A pool cleaner's float is carried between two arms that swing on a cross pin, and this is the right-hand arm, 30,000 a year. Its inner face is the datum plane: the 12 mm pin has a 2.6 mm wide keyway on the side toward the float, its floor 4.9 mm from the pin's axis, a retainer limits the eye to 15.25 mm outward, and the float's axis lies parallel, 190 mm away, with a seat 49 mm across and 12.1 mm long behind a bead 0.7 mm high. Inward, a fixed barrel 20 mm across and 38 mm long, in which the pin turns, ends 7.25 mm from the datum and carries on that end a 7 mm long stop that fills 150 degrees round the pin, between radii of 6.7 and 9.7 mm, and the arm must come up against it, its own line 60 degrees short of the stop's end, after 90 degrees of swing; a 30 N knock on the float, half of it on this arm, mustn't break it, in chlorinated water and sun.

Polypropylene is light in water and gives enough to snap over the bead: a 49.1 mm ring stretches 2.6% to pass 50.4 mm. It must be a UV-stabilised grade for chlorinated water, as plain polypropylene turns brittle in the sun. The ring is 12 mm wide, so it then sits behind the bead.

A dog on the inner face fills 120 degrees, which with the fixed 150 leaves 90 degrees of swing. Half the knock gives 15 × 190 = 2,850 N mm; at 8.2 mm radius that is about 350 N on 20.6 mm², or 17 MPa, which I'd test. A 2.3 mm key in the eye makes the pin turn with the arm, so the wear goes to the long barrel and not to this short eye.

The shank is 9 mm deep, hollowed from outside to a 2.5 mm web with an edge along each side, for stiffness without thick plastic. A window lightens it near the ring. All this draws from a flat two-plate mould.

The part in CadQuery (millimetres):

```python
"""Right strut."""

import math
import cadquery as cq

WALL = 2.5
DRAFT = 1
PLAY = 0.25  # running play between mouldings, a side
SLIP = 0.15  # play of mouldings that slide together, a side
BARREL_D = 20
DOG_ANGLE, DOG_L = 120, 7
STRUT_L, STRUT_T, EYE_D, EYE_L, RING_L = 190, 9, 20, 15, 12
SHANK = [(0, -6.5), (185, -26), (174, 20), (152, 3), (130, -1), (0, 6.5)]
SHANK_CHANNEL = [(0, -4.2), (185, -23.7), (172, 15.6), (153, 0.8), (130, -3.3), (0, 4.2)]
SHANK_WINDOW = [(143, -12), (168, -18), (164, 5)]
FLOAT_D = 56
FLOAT_END_D = 49
PIN_D = 12
KEYWAY_W, KEYWAY_R = 2.6, 4.9


def sin(degrees):
    return math.sin(math.radians(degrees))


def cos(degrees):
    return math.cos(math.radians(degrees))


def dog(start, end):
    """A sector of the barrel's wall in a sketch, between two angles."""
    middle, outer, inner = (start + end) / 2, BARREL_D / 2 - 0.3, PIN_D / 2 + PLAY + 0.4
    spots = [[(r * cos(a), r * sin(a)) for a in (start, middle, end)] for r in (outer, inner)]
    return (
        cq.Workplane("XY")
        .moveTo(*spots[0][0])
        .threePointArc(spots[0][1], spots[0][2])
        .lineTo(*spots[1][2])
        .threePointArc(spots[1][1], spots[1][0])
        .close()
    )


bends = cq.selectors.BoxSelector((100, -50, -1), (160, 50, 1))

outline = cq.Sketch().polygon([*SHANK, SHANK[0]]).vertices(bends).fillet(40).reset()
part = cq.Workplane("XY").placeSketch(outline).extrude(STRUT_T, taper=1.5)

# A channel in the outer face, and a window under the float
channel = cq.Sketch().polygon([*SHANK_CHANNEL, SHANK_CHANNEL[0]]).vertices(bends).fillet(42).reset()
part = part.cut(cq.Workplane("XY", origin=(0, 0, WALL)).placeSketch(channel).extrude(STRUT_T, taper=-1.5))
window = cq.Sketch().polygon([*SHANK_WINDOW, SHANK_WINDOW[0]]).vertices().fillet(2).reset()
part = part.cut(cq.Workplane("XY").placeSketch(window).extrude(STRUT_T, taper=-1.5))

for x, outer, bore, length in ((0, EYE_D, PIN_D + 2 * PLAY, EYE_L), (STRUT_L, FLOAT_D, FLOAT_END_D + 0.1, RING_L)):
    plane = cq.Workplane("XY", origin=(x, 0, 0))
    part = part.union(plane.circle(outer / 2).extrude(length, taper=DRAFT))
    part = part.cut(plane.circle(bore / 2).extrude(length, taper=-DRAFT))

# A key makes the pin turn with the struts, so that the long barrel takes the wear
key = (
    cq.Workplane("XY")
    .center(KEYWAY_R + PLAY + WALL / 2, 0)
    .rect(WALL, KEYWAY_W - 2 * SLIP)
    .extrude(EYE_L, taper=DRAFT)
)
part = part.union(key)
part = part.union(dog(-DOG_ANGLE / 2, DOG_ANGLE / 2).extrude(DOG_L, taper=DRAFT).mirror("XY"))

result = part
```
